- Spaces twenty magnets evenly round a rotor while their adhesive sets, and stays in for life. One sits at each end of the magnets.
- Datum: the rotor's axis and the magnets' end face.
- Rotor seat: 81.8 mm across.
- Magnets: 11.4 mm wide, at 18° steps, flat-sided, with crowns reaching radius 44.4 mm.
- A steel collar stands 2 mm beyond the end face at one end.
- Glass tape is wound over the crowns at radius 44.4 mm, and laps 1 mm past the end face.
- The stator bore is 90 mm, so nothing may stand out under the tape.
- Runs at about 95 °C and up to 600 rpm. It must not conduct or be magnetic.
- 3,000 a year.

Twenty accurate teeth, 3,000 times a year, suit a mould. PPS with 40 % glass holds its size at 95 °C and neither conducts nor disturbs the field.

The ring is 2 mm thick, which fills the space to the collar. Its outside, at radius 44.4 mm, carries the tape level with the crowns. The outer edge has a 0.5 mm chamfer, which leaves 1.5 mm of land for the 1 mm lap.

The teeth reach 3 mm between the magnets. That is enough to place them, and leaves the rest of the gaps to the adhesive. They are about 1.3 mm wide at the foot and 2 mm at the top, with 0.05 mm of play to each magnet, and their tips are chamfered to lead the second comb in between the magnets. They end at radius 43.2 mm, below the tape. A flat 0.5 mm deep on the rim holds the gate, so its mark cannot lift the tape.

The model, in CadQuery:

```python
"""Magnet comb. A ring at the magnets' ends, with a tooth between each two of them."""

import cadquery as cq

EDGE, FINE_EDGE = 0.5, 0.3  # lead-in chamfers
STATOR_BORE = 90
POLES, AIR_GAP, WRAP_T = 20, 0.45, 0.15
MAGNET_T = 3.5
MAGNET_W = 11.4
CROWN_R = STATOR_BORE / 2 - AIR_GAP - WRAP_T
SEAT_R = CROWN_R - MAGNET_T
COMB_T, COMB_TOOTH_L, COMB_TOOTH_R, COMB_PLAY = 2, 3, 43.2, 0.05  # a comb at each end spaces the magnets
GATE_FLAT = 0.5  # keeps the mark of the comb's gate out of the air gap


def plain_ring(outer, inner, thick):
    return cq.Workplane("XY").circle(outer / 2).circle(inner / 2).extrude(thick)


magnets = (
    cq.Workplane("XY")
    .polarArray(CROWN_R, 0, 360, POLES)
    .box(3 * MAGNET_T, MAGNET_W + 2 * COMB_PLAY, COMB_TOOTH_L, centered=(True, True, False))
)
teeth = (
    plain_ring(2 * COMB_TOOTH_R, 2 * (SEAT_R + COMB_PLAY), COMB_TOOTH_L)
    .cut(magnets)
    .faces(">Z")
    .edges("%LINE")
    .chamfer(FINE_EDGE)
)
gate = (
    cq.Workplane("YZ")
    .workplane(offset=CROWN_R - GATE_FLAT)
    .rect(2 * CROWN_R, 2 * CROWN_R)
    .extrude(2 * GATE_FLAT)
)
comb = (
    plain_ring(2 * CROWN_R, 2 * (SEAT_R + COMB_PLAY), COMB_T)
    .translate((0, 0, -COMB_T))
    .union(teeth)
    .faces("<Z")
    .edges(cq.selectors.RadiusNthSelector(-1))
    .chamfer(EDGE)
    .cut(gate)
)

result = comb
```
